Job: carry the rear end of a drill rig's tilting bed on a fixed cross shaft.

Requirements:
- The shaft is 60 mm in diameter and is held by two pedestals whose inner faces are 540.6 mm apart.
- Two bronze bushes, 68 mm outside and 80 mm long, run on the shaft, one at each end of this part.
- The bed's two side plates are 20 mm thick and are welded to the part. Their inner faces lie 174 mm either side of the middle, and their holes are 90.2 mm.
- The bed swings through 30 degrees, slowly.
- If both tilt cylinders stall, they load the pivot with 330 kN across the shaft.
- Coal dust and water must be kept out of the bearings by grease from a single point.
- 120 a year.

At 330 kN each bush takes 165 kN, or 34 MPa on its 60 × 80 mm. The bushes belong as far apart as the pedestals allow, so the tube is 539.6 mm long and keeps 0.5 mm of play at each end.

Thick S355 tube, 90 mm outside and 65 inside, is faced to length. Between side plate and bush it bends: 165 kN on a 36 mm lever gives about 120 MPa where the seat has thinned the wall to 11 mm.

The 68 mm seats are 80 mm deep and are bored in line once the bed is welded, because weld shrinkage would otherwise tilt the bushes against each other. Each ends at a small shoulder, which stops the bush.

Between the seats, the 65 mm bore leaves a gap of 2.5 mm round the shaft. One M8 hole in the middle fills it with grease, which then feeds both bushes and pushes dirt outward.

CAD program (CadQuery, mm):

```python
"""Pivot tube."""

import cadquery as cq

NIPPLE_D = 8
EYE_W = 80
SHAFT_D = 60
BUSH_WALL = 4
BUSH_SEAT = SHAFT_D + 2 * BUSH_WALL
TUBE_D = 90
TUBE_BORE = 65
PEDESTAL_T = 50
SHAFT_HALF = 320.3
PIVOT_TUBE_HALF = SHAFT_HALF - PEDESTAL_T - 0.5

half_length = PIVOT_TUBE_HALF

nipple_hole = cq.Workplane("YZ").circle(NIPPLE_D / 2).extrude(TUBE_D / 2)

result = (
    cq.Workplane("XY")
    .circle(TUBE_D / 2)
    .circle(TUBE_BORE / 2)
    .extrude(half_length, both=True)
    .faces(">Z")
    .workplane()
    .hole(BUSH_SEAT, EYE_W)
    .faces("<Z")
    .workplane()
    .hole(BUSH_SEAT, EYE_W)
    .faces("<Z or >Z")
    .edges()
    .chamfer(1)
    .cut(nipple_hole)
)
```
